- The sliding half of a telescoping robot forearm: 400 mm stroke, 40 a year.
- It runs in a tube with a 54 mm square bore. Between the two run plastic pads, 30 mm across with a 12 mm boss. Pads and their shims need 2 mm on each side.
- Datum: the sliding half's rear end. The outer tube's front pads bear on it at 613 mm when drawn in, and at 213 mm when run out. It carries its own four pads near the rear.
- An actuator with a 40 mm body lies inside. It goes in from the front, led by its rear eye, which is 43 mm wide. Its fixed pin stands 25 mm behind the rear end when drawn in.
- At the front, at 700 mm, a 60 mm long plug fills the mouth. The wrist's side plates are held by four M6 screws on each side, at 652 and 688 mm, 14 mm above and below the middle.
- Bending at the front pads: up to 200 N·m.
- Rain and dust.

The bore around it and the actuator inside leave little choice: 54 mm less two pads of 2 mm gives 50 mm outside. With a 3 mm wall the inside is 44 mm, which clears the actuator's 40 mm body by 2 mm all round and lets its 43 mm eye through with 0.5 mm a side. Stock 6061-T6 square tube fits, sawn to 700 mm and anodised for the pads to run on.

Bending is mild. The section has 8.34 cm³, so 200 N·m makes 24 MPa, and there is no weld to soften it.

The tube's own pads sit as far back as practical, 17 mm from the rear end, in 12 mm reamed holes through all four walls. Run out fully, they are still 196 mm behind the outer tube's front pads. That holds the force on them to 200 / 0.196 = 1.0 kN.

At the front, 6.6 mm holes in both side walls let the M6 screws through into the plug.

The model, in FreeCAD:

```python
"""Inner tube. x runs forward along its middle, y up and z across; the rear end, the brief's datum, lies at x = -140."""

import FreeCAD as App
import Part
from FreeCAD import Vector

INNER = 50
TUBE_WALL = 3
FORE_W = 50
INNER_US = (-140, 560)
PAD_US = (-123, 473)
PAD_BOSS = 12
HEAD_SCREWS = [(u, FORE_W + w) for u in (512, 548) for w in (-14, 14)]
CLEAR = {3: 3.4, 4: 4.5, 5: 5.5, 6: 6.6, 8: 9, 10: 11, 12: 13}
X, Y, Z = Vector(1, 0, 0), Vector(0, 1, 0), Vector(0, 0, 1)


def holes(shape, d, points, way, depth):
    for p in points:
        shape = shape.cut(Part.makeCylinder(d / 2, depth, p, way))
    return shape


def box_tube(w, h, wall, xs):
    """A length of tube along x, measuring w in y and h in z."""
    length = xs[1] - xs[0]
    outside = Part.makeBox(length, w, h, Vector(xs[0], -w / 2, -h / 2))
    inside = Part.makeBox(length, w - 2 * wall, h - 2 * wall, Vector(xs[0], wall - w / 2, wall - h / 2))
    return outside.cut(inside)


def pad_holes(shape, u, size):
    for way in (Y, Z):
        shape = holes(shape, PAD_BOSS, [X * u - way * (size / 2)], way, size)
    return shape


tube = box_tube(INNER, INNER, TUBE_WALL, INNER_US)
tube = pad_holes(tube, PAD_US[0], INNER)
tube = holes(tube, CLEAR[6], [Vector(u, w - FORE_W, -INNER / 2) for u, w in HEAD_SCREWS], Z, INNER)

result = tube
Part.show(result)
```
